- This spindle carries a picking robot's tool and turns it. Rated torque is 12 N m, peak 16, both ways.
- Datum: the top face of the upper of two 6002 bearings (15 × 32 × 9 mm). The lower one's underside is 30 mm below, with a spacer between them.
- A retaining ring with a 27 mm hole surrounds the spindle up to 6.2 mm above the datum. The upper inner ring may be touched only up to 20 mm diameter.
- Above, a joint yoke seats at 12 mm. Its back is 39 × 18 mm, with an M8 thread in the centre and two 4 mm holes, 9 mm either side and 5.5 mm deep. They slip over a dowel and a diamond pin, each 10 mm long, that are pressed 5 mm into the spindle.
- Below, a tool flange with a 15 mm bore, 23 mm deep, bears on the lower bearing. It has two M5 set screws, 60° apart, evenly either side of one of the yoke's pins, 46 mm below the datum, and a central hole for an M8 screw.
- Splashes. 300 a year.

One long M8 screw can hold everything: it passes up through flange and spindle into the yoke, and clamps both bearings on the way. So the spindle gets an 8.5 mm bore from end to end. It ends 52 mm below the datum, 1 mm short of the flange's floor, which makes the clamping force go through the bearings.

It is turned from 303 stainless and ground on its seats. Under the bearings it is 15.01 mm for a press fit, and below them 14.97 mm so that the flange slips on.

A collar, 20 mm across and 1 mm high, rests on the upper inner ring alone. Above it the head widens to 26 mm, clear of the retaining ring, to give the yoke a broad seat with two dowel holes.

Two flats, 6 mm wide, take the set screws. There the wall is 2.55 mm, and peak torque gives about 38 MPa of shear.

The model, in build123d:

```python
"""Tool spindle. z = 0 lies 6 mm below the datum, the upper bearing's top face."""

import math
from collections import namedtuple
from build123d import *

Z = Vector(0, 0, 1)
PITCH = {2.5: 0.45, 3: 0.5, 4: 0.7, 5: 0.8, 6: 1, 8: 1.25, 10: 1.5}
LEAD = 0.5
SLIP = 0.03
YOKE_DOWEL = 4
YOKE_DOWEL_L = 10
YOKE_DOWEL_X = 9
BEARING_BORE = 15
BEARING_W = 9
BEARING_Z = (-24, -3)
COLLAR_D = 20
SPINDLE_HEAD_D = 26
COLLAR_TOP = 18
SPINDLE_END = -46
SPINDLE_BORE = 8.5  # one screw draws tool flange, spindle and yoke together
FLAT_Z = -40
FLAT_R = 6.8
FLAT_W = 6
FLAT_ANGLES = (150, 210)
Bore = namedtuple("Bore", "at along d depth kind through sink bore", defaults=("drill", True, 0, None))


def polar(r, angle, z=0):
    return Vector(r * math.cos(math.radians(angle)), r * math.sin(math.radians(angle)), z)


def circle_of(d, count, start=0, z=0):
    return [polar(d / 2, start + 360 * k / count, z) for k in range(count)]


def reamed(points, along, d, depth, through=True):
    return [Bore(Vector(p), along, d, depth, "ream", through) for p in points]


def yoke_seat(z=0):
    """The dowel holes in a face that takes a yoke."""
    return reamed([p + Z * z for p in YOKE_DOWELS], -Z, YOKE_DOWEL, YOKE_DOWEL_L / 2, False)


YOKE_DOWELS = circle_of(2 * YOKE_DOWEL_X, 2)


def land(d, z0, z1, first=0.0, last=0.0):
    """A diameter from z0 to z1, with a chamfer at either end (negative in a bore)."""
    r = d / 2
    return ([(r - first, z0)] if first else []) + [(r, z0 + abs(first)), (r, z1 - abs(last))] + ([(r - last, z1)] if last else [])


Outline = namedtuple("Outline", "outside inside", defaults=((),))
SPINDLE = Outline(land(BEARING_BORE - SLIP, SPINDLE_END, BEARING_Z[0], LEAD) + land(BEARING_BORE + 0.01, BEARING_Z[0], BEARING_Z[1] + BEARING_W)
                  + land(COLLAR_D, BEARING_Z[1] + BEARING_W, BEARING_Z[1] + BEARING_W + 1) + land(SPINDLE_HEAD_D, BEARING_Z[1] + BEARING_W + 1, COLLAR_TOP, 0, LEAD),
                  land(SPINDLE_BORE, SPINDLE_END, COLLAR_TOP))


def turn(outside, inside=(), mode=Mode.ADD):
    """Revolves an outline about z, less its bore."""
    for outline, how in ((outside, mode), (inside, Mode.SUBTRACT))[:1 + bool(inside)]:
        points = [(0, outline[0][1]), *outline, (0, outline[-1][1]), (0, outline[0][1])]
        with BuildSketch(Plane.XZ, mode=Mode.PRIVATE) as half:
            with BuildLine():
                for a, b in zip(points, points[1:]):
                    if len(b) == 3:
                        RadiusArc(a[:2], b[:2], -b[2])
                    elif math.dist(a[:2], b) > 1e-6:
                        Line(a[:2], b)
            make_face()
        revolve(half.sketch, Axis.Z, mode=how)


def pilot(hole):
    """Diameter and depth of the drill that goes before a tap or reamer."""
    if hole.kind == "tap":
        return math.ceil(round(10 * (hole.d - PITCH[hole.d]), 3)) / 10, hole.depth + 3 * PITCH[hole.d]
    return (round(hole.d - 0.2, 1), hole.depth + 1) if hole.kind == "ream" else (hole.d, hole.depth)


def drill(holes):
    for h in holes:
        r, deep = h.d / 2, h.depth
        steps = [(r, 0), (r, deep)]
        if h.sink:
            steps[:1] = [(h.sink / 2, 0), (r, h.sink / 2 - r)]
        if h.bore:
            steps[:1] = [(h.bore[0] / 2, 0), (h.bore[0] / 2, h.bore[1]), (r, h.bore[1])]
        if h.kind in ("tap", "ream") and not h.through:
            r, deep = pilot(h)[0] / 2, pilot(h)[1]
            steps += [(r, h.depth), (r, deep)]
            deep += 0.36 * r
        half = Face(Wire.make_polygon([(0, 0, 0), *((x, 0, z) for x, z in steps), (0, 0, deep)]))
        add(Plane(h.at, z_dir=h.along) * Solid.revolve(half, 360, Axis.Z), mode=Mode.SUBTRACT)


with BuildPart() as spindle:
    turn(*SPINDLE)
    with Locations([Rot(0, 0, a) * Pos(FLAT_R + 2, 0, FLAT_Z) for a in FLAT_ANGLES]):
        Box(4, BEARING_BORE, FLAT_W, mode=Mode.SUBTRACT)
    drill(yoke_seat(COLLAR_TOP))

result = spindle.part
```
